A crane leg's equipment cabinet has a pair of doors in its upper front, which leans back 5.5°. This is the leaf without a latch: a strip welded behind its free edge is trapped by the other leaf. The pair fills an opening that reaches 516 mm either side of the middle and from 2 to 764 mm above the front's lower edge. Behind it lies a steel frame whose own opening is 984 mm wide and runs from 25 to 740 mm. Two weld-on hinges have their pins 514 mm from the middle, at heights of 105 and 655 mm, with leaves 40 by 80 mm. The door sees rain, wind and rough hands, and must open fully for service. Yearly need: 48.

With a frame behind it on three sides, the leaf can be a flat sheet. It overlaps the frame by 20 mm or more at the hinge side, top and bottom, so a push from outside goes into the frame and folded edges aren't needed.

I take DC01 sheet of 2.28 mm, laser-cut to 510 by 758 mm. That weighs about 7 kg, light enough for two small hinges, and is thick enough to weld their leaves on. The outline leaves a 4 mm gap to the jamb, to the top edge and to the other door.

The corners are rounded to 3 mm. There are no holes: hinges and strip are welded, and the latches sit in the other leaf, so rain has no way through this one. It is painted after welding.

The part in build123d (millimetres):

```python
"""Plain door. x = 0 is the leaf's own middle, 257 mm from the middle of the pair; y = 0 is the front's lower edge."""

from build123d import *

SKIN = 2.28
DOOR_W = 510
DOOR_H = 760
DOOR_GAP = 4
HINGE_X = DOOR_W + DOOR_GAP
LATCH_X = 112
LATCH_Y = (85, 675)
LATCH_PAN = (90, 70)
FOOTED = (Align.CENTER, Align.MIN)
CUT = Mode.SUBTRACT
latched = False

with BuildPart() as p:
    with BuildSketch():
        with Locations((0, 2)):
            RectangleRounded(DOOR_W, DOOR_H - 2, 3, align=FOOTED)
        if latched:
            with Locations(*[(LATCH_X - HINGE_X / 2, y) for y in LATCH_Y]):
                Rectangle(*LATCH_PAN, mode=CUT)
    extrude(amount=SKIN)

result = p.part
```
